A manipulator's forearm hangs under its elbow and needs a mounting face there. The elbow's upright axis is the datum; "forward" is along the forearm.

1. Above: the elbow spindle's flat head, 180 mm in diameter, with six 11 mm holes on a 155 mm pitch circle, the first 30° from forward. M10 screws come up from below, with nuts on top.
2. Below: the forearm, a 50 mm square steel tube, centred, from 40 mm behind the axis forwards.
3. Behind: a steel stop block stands on the upper side, with a foot 20 mm wide from 97 to 127 mm behind the axis. It takes 6.7 kN sideways, 32 mm up.
4. The forearm tilts the joint with 1.2 kN m.
5. Room: 100 mm round the axis, and 150 mm behind it.

The joint to forearm and block is permanent. 80 a year.

A disc of 180 mm covers the spindle's head, and a tail carries the block. The outline runs from the disc along its tangents to a square end, 40 mm wide and 135 mm behind the axis. That leaves at least 15 mm beside the block and 8 mm behind it for a fillet weld.

The tail's root sets the thickness. From the middle of a 12 mm plate the block's lever is 32 + 6 = 38 mm, so it twists the tail with 6.7 kN x 38 mm = 255 N m. At 97 mm from the axis the tail is 89 mm wide, so 12 mm plate sees about 65 MPa in shear.

Six 11 mm holes match the head's. The tilting moment loads the worst screw with 1.2 kN m / (3 x 77.5 mm) = 5.2 kN, which suits M10. The nearest screw heads stay almost 6 mm clear of the tube.

The plate is laser-cut from S235, drilled in a jig, welded to the forearm and painted.

The model, in build123d:

```python
"""Forearm plate."""

import math
from typing import NamedTuple
from build123d import *

class Swivel(NamedTuple):
    """A vertical axis. z runs from the housing's end at the nut to the spindle's head."""
    bore: float  # taper roller bearings: bore, outside, width, cup width
    outside: float
    width: float
    cup: float
    seal: tuple  # shaft, housing, width
    nut: tuple  # pitch, diameter, height
    length: float  # of the housing
    body: float
    backs: tuple  # where the two cups stop
    head: tuple  # diameter, thickness
    end: float  # of the spindle
    hollow: float


ELBOW_UNIT = Swivel(55, 90, 23, 17.5, (70, 95, 10), (2, 75, 11), 120, 115, (44, 81), (180, 12), 6, 25)
ELBOW_PCD = 155
FOREARM_PLATE_T = 12
STOP_EAR = (135, 40)
CLEAR = {4: 4.5, 5: 5.5, 6: 6.6, 8: 9, 10: 11, 12: 13.5}


def polar(radius, angle):
    return radius * math.cos(math.radians(angle)), radius * math.sin(math.radians(angle))


def ring(pcd, first=30):
    """Six places on a pitch circle."""
    return [polar(pcd / 2, first + 60 * k) for k in range(6)]


def tailed_disc(radius, tail, width):
    """A disc that runs out along its tangents to a square end at x = -tail."""
    corner = (-tail, width / 2)
    touch = polar(radius, math.degrees(math.atan2(corner[1], corner[0]) - math.acos(radius / math.hypot(*corner))))
    with BuildSketch() as outline:
        with BuildLine():
            ThreePointArc((touch[0], -touch[1]), (radius, 0), touch)
            Polyline(touch, corner, (corner[0], -corner[1]), (touch[0], -touch[1]))
        make_face()
        fillet(outline.vertices().group_by(Axis.X)[0], 8)
    return outline.sketch


with BuildPart() as plate:
    extrude(tailed_disc(ELBOW_UNIT.head[0] / 2, *STOP_EAR), amount=FOREARM_PLATE_T, dir=(0, 0, 1))
    with Locations(ring(ELBOW_PCD)):
        Hole(CLEAR[10] / 2)

result = plate.part
```
